A column travels along the front of a gantry's beam and has to pull the end of an energy chain that lies behind it. The bracket reaches over the beam from one to the other.

- The column is a flat plate, 120 mm wide, which can be threaded. Its back is the datum.
- The chain's end is 36 mm long and rests on the bracket, 84.8 mm above the beam's top. It takes two M4 screws from below, 118.5 and 148.5 mm behind the datum and 16 mm in from the column's left edge.
- The chain's lower run passes under the bracket, up to 14.5 mm above the beam's top.
- A terminal box on the column's back reaches up to 39 mm above the beam's top.
- About 10 N of chain and cables hangs on it; it starts and stops with the column.
- 200 a year.

One bend is enough: a flat arm that carries the chain's end, and a tab that lies on the column's back. It is cut by laser from 3 mm S235, folded and powder coated.

The arm reaches 163 mm from the column, 14.5 past the further screw. It is 80 mm wide, more than the chain's end needs, for stiffness along the beam and for a wide hold on the column. As a cantilever it gives 10 x 133.5³ / (3 x 210,000 x 180) = 0.2 mm under the chain. Aluminium of the same thickness would give three times that.

The tab is 32 mm high and folded down, so the arm's upper side stays free for the chain. It ends about 53 mm above the beam, clear of the terminal box and the lower run. Two M4 screws, 50 mm apart, hold it to the column. The arm's two rear corners are rounded.

The model, in CadQuery:

```python
"""Y chain bracket. The arm's underside is on z = 0, 81.8 above the beam's top.
The column's back is at y = -15 and its left edge at x = 660; y runs to the rear."""

import cadquery as cq

CLEAR = {3: 3.4, 4: 4.5, 5: 5.5, 6: 6.6}
HEIGHT = 70
LEDGE_Z = 85
SHEET_T = 1.5
ARM_T = 3
THICK = 15
BEAM_BACK_Y = HEIGHT + THICK
COLUMN_BACK_Y = HEIGHT - LEDGE_Z


class Chain:
    height = 36
    radius = 56
    end = 185  # the moving end, from the fixed end
    shoe = 36  # length of the moving end
    pad = 5.5  # thickness of its screwed face
    tongue = 0  # of that face, beyond the shoe
    screw_y = 15


CHAIN = Chain()
CHAIN_PLAY = 0.2
CHAIN_IN_TRAY = 33.5
Y_TRAY_Z = 809
Y_CHAIN_X = 879
Y_BRACKET_LEFT, Y_BRACKET_W, Y_BRACKET_REACH, Y_BRACKET_TAB = 660, 80, 163, 32
Y_BRACKET_SCREWS = ((675, 897), (725, 897))
BOTH = (-1, 1)

ARM_BEND = 2 * ARM_T


def shoe_face(chain, inside=False):
    """Height of the moving end's screwed face over the chain's floor."""
    out = chain.height / 2 + CHAIN_PLAY + chain.pad
    return chain.height / 2 + 2 * chain.radius + (-out if inside else out)


def shoe_screws(chain):
    x = 6 - chain.tongue if chain.tongue else chain.shoe / 2
    return [(x, s * chain.screw_y) for s in BOTH]


Y_CHAIN_AT = (Y_CHAIN_X, BEAM_BACK_Y + CHAIN_IN_TRAY, Y_TRAY_Z + SHEET_T)
Y_BRACKET_Z = Y_CHAIN_AT[2] + shoe_face(CHAIN, inside=True) - ARM_T
Y_SHOE_SCREWS = [(Y_CHAIN_AT[0] - CHAIN.end - x, Y_CHAIN_AT[1] + y) for x, y in shoe_screws(CHAIN)]

# The bent sheet, in profile from the left
piece = (
    cq.Workplane("YZ", origin=(Y_BRACKET_LEFT, 0, 0))
    .moveTo(COLUMN_BACK_Y, ARM_T - Y_BRACKET_TAB)
    .lineTo(COLUMN_BACK_Y, ARM_T - ARM_BEND)
    .tangentArcPoint((ARM_BEND, ARM_BEND))
    .lineTo(COLUMN_BACK_Y + Y_BRACKET_REACH, ARM_T)
    .lineTo(COLUMN_BACK_Y + Y_BRACKET_REACH, 0)
    .lineTo(COLUMN_BACK_Y + ARM_BEND, 0)
    .tangentArcPoint((-ARM_T, -ARM_T))
    .lineTo(COLUMN_BACK_Y + ARM_T, ARM_T - Y_BRACKET_TAB)
    .close()
    .extrude(Y_BRACKET_W)
    .edges("|Z and >Y")
    .fillet(3)
)

# Screw holes for the chain's moving end, then for the column
shoe_holes = cq.Workplane("XY").pushPoints(Y_SHOE_SCREWS).circle(CLEAR[4] / 2).extrude(ARM_T)
column_holes = (
    cq.Workplane("XZ", origin=(0, COLUMN_BACK_Y, 0))
    .pushPoints([(x, z - Y_BRACKET_Z) for x, z in Y_BRACKET_SCREWS])
    .circle(CLEAR[4] / 2)
    .extrude(-ARM_T)
)

result = piece.cut(shoe_holes).cut(column_holes)
```
